In the large joints of a robot arm, a drive board's heat must reach the motor sleeve past a brake, and the same piece carries the board. Take the brake's rear face as datum. The brake is Ø136 and 34 mm long; ahead of it the sleeve ends in a spigot Ø147.94, 10.5 mm long, on a body of Ø156. An encoder ring of Ø62 turns on the axis, 2 to 8 mm behind the datum.

The board's underside lies 13 mm behind the datum, on 3 mm feet, with a 44 x 15 mm thermal pad at radius 42 and 270°, its long side across the radius. On a Ø100 circle are three M5 brake screws at 0°, 120° and 240°, a Ø12 way for motor leads at 180°, and the board's M3 screws at 90°, 210° and 330°. Everything must pass a Ø160 bore. The board peaks at 70 A; 300 pieces a year.

Heat has to get round the brake, so the piece is a cup over it: a 10 mm floor under the board and a skirt down to the sleeve. It is turned from thick 6061 tube, which conducts well and needs no die at 300 a year; most of the tube goes to chips.

The floor fills the space that the 3 mm feet leave. Its Ø68 hole clears the encoder ring by 3 mm all round and still leaves metal under the thermal pad, but for some 2 mm at one end, where the counterbore at 240° runs under it: 2% of its area.

The skirt is Ø156 outside, in line with the sleeve, so it passes the Ø160 bore. Its bore of 148 leaves a 4 mm wall and clears the brake by 6 mm. Over the 34 mm beside the brake this wall costs about 0.034 / (167 x 0.00191) = 0.11 K/W if the heat spreads evenly round it. It enters on one side, under the pad, so reckon with two to three times that; a pad of 6 W/m K costs more still, 0.003 / (6 x 0.00066) = 0.76 K/W. It laps 10 mm over the spigot and stops 0.5 mm short of the shoulder, so the floor seats on the brake.

The M5 heads are sunk 5.5 mm to lie below the surface. The M3 threads go right through the floor.

The model, in build123d:

```python
"""Main heat sink. A cup over the brake that carries the board, and leads its heat through the sleeve, on thermal paste, into the housing; z runs from the brake's rear face."""

from types import SimpleNamespace as Sizes
from build123d import *

LIP_W = 4
SINK_T = 10
SINK_LAP = 10
LARGE = Sizes(name="Large", tube=(32, 26), shaft_bore=35, bearing=(45, 58), front_bearing=(50, 65), tube_bearing=(30, 42), shaft_seal=(50, 58),
              ring_d=62, pcd=100, brake_m=5, lead_d=12, board_d=140, gap_pad=(44, 15, 42),
              sockets={"motor": (0, -56.5), "brake": (-56, 20), "bus in": (36.5, 29), "bus out": (52.5, 15), "wrist feed": (20, 58), "lines in": (-20, 59), "lines out": (-20, 52)})
MAIN = Sizes(name="Main", rear=LARGE, ratio=160, mouth=215, hub=195, seal_w=10, out_d=132, out_z=12, out_bolts=(104, 8, 12, 40), dowel=8, nose_d=172, case_d=210, case_z=(36, 66), case_bolts=(192, 12, 10, 60),
             pilot_d=146, pilot_z=92, seat_z=(76, 98), sleeve_d=156, stator=(142, 88), stator_z=(108, 168), bottom_z=(174, 190), brake=(136, 34), brake_screw=50, sink_bore=148, rim_bolts=(168, 8, 10, 35), rim_bore=128, rim_t=37,
             tube_seal=(32, 42, LIP_W), seal_name="Large tube seal")
PITCH = {3: 0.5, 4: 0.7, 5: 0.8, 6: 1, 8: 1.25, 10: 1.5, 12: 1.75, 16: 2}
CLEARANCE = {3: 3.4, 4: 4.5, 5: 5.5, 6: 6.6, 8: 9, 10: 11, 12: 13.5, 16: 17.5}
HEAD = {3: 5.5, 4: 7, 5: 8.5, 6: 10, 8: 13, 10: 16, 12: 18, 16: 24}
UP = (Align.CENTER, Align.CENTER, Align.MIN)
HERE = Location()
CUT = Mode.SUBTRACT
HOLES, PROFILES = [], []  # the drilled holes and turned outlines of the pieces built so far


def moved(places, by):
    return [place * by for place in places]


def circle_of(pcd, count, z=0, start=0, facing=HERE):
    return [Rot(0, 0, start + 360 * k / count) * Pos(pcd / 2, 0, z) * facing for k in range(count)]


def polygon(points, plane=Plane.XY, radius=0):
    with BuildSketch(plane) as sketch:
        Polygon(*points, align=None)
        if radius:
            fillet(sketch.vertices(), radius)
    return sketch.sketch


def disc(d, z0, z1, places=(HERE,), mode=Mode.ADD):
    with Locations(*moved(places, Pos(0, 0, min(z0, z1)))):
        Cylinder(d / 2, abs(z1 - z0), align=UP, mode=mode)


def turned(steps, at=HERE, mode=Mode.ADD):
    """Revolves an outline of (diameter, z) or (diameter, z, chamfer) corners."""
    corners, points = [Vector(s[0] / 2, s[1]) for s in steps], []
    for k, (step, p) in enumerate(zip(steps, corners)):
        sides = (corners[k - 1], corners[(k + 1) % len(steps)])
        points += [p + (q - p).normalized() * step[2] for q in sides] if len(step) > 2 else [p]
    PROFILES.append([(p.X, p.Y) for p in points])
    revolve(polygon(PROFILES[-1], Plane(at * Rot(90, 0, 0))), Axis(Plane(at).origin, Plane(at).z_dir), mode=mode)


def drilled(places, d, depth, through=True, **how):
    HOLES.extend(dict(at=place, d=d, depth=depth, through=through, **how) for place in places)
    disc(d, -depth, 0.5, places, CUT)


def tapped(places, m, depth, through=True, pitch=None):
    pitch = pitch or PITCH[m]
    drilled(places, m, depth, through, pitch=pitch)
    if not through:
        disc(m - pitch, -depth - 2 * pitch, 0, places, CUT)


def counterbored(places, m, depth, sunk):
    drilled(places, CLEARANCE[m], depth, counterbore=(HEAD[m] + 2, sunk))
    disc(HEAD[m] + 2, -sunk, 0.5, places, CUT)


BRAKE_SCREW_TURN = 0
SPACER_TURN = 90
LEAD_TURN = 180


def sink_hole(rear):
    return rear.ring_d + 6


size = MAIN

rear, skirt = size.rear, -size.brake[1] - SINK_LAP
with BuildPart() as sink:
    turned([(sink_hole(rear), SINK_T), (size.sleeve_d, SINK_T, 0.5), (size.sleeve_d, skirt), (size.sink_bore, skirt, 0.5), (size.sink_bore, 0), (sink_hole(rear), 0)])
    counterbored(circle_of(rear.pcd, 3, SINK_T, BRAKE_SCREW_TURN), rear.brake_m, SINK_T, rear.brake_m + 0.5)
    drilled(circle_of(rear.pcd, 1, SINK_T, LEAD_TURN), rear.lead_d, SINK_T)
    tapped(circle_of(rear.pcd, 3, SINK_T, SPACER_TURN), 3, SINK_T)

result = sink.part
```
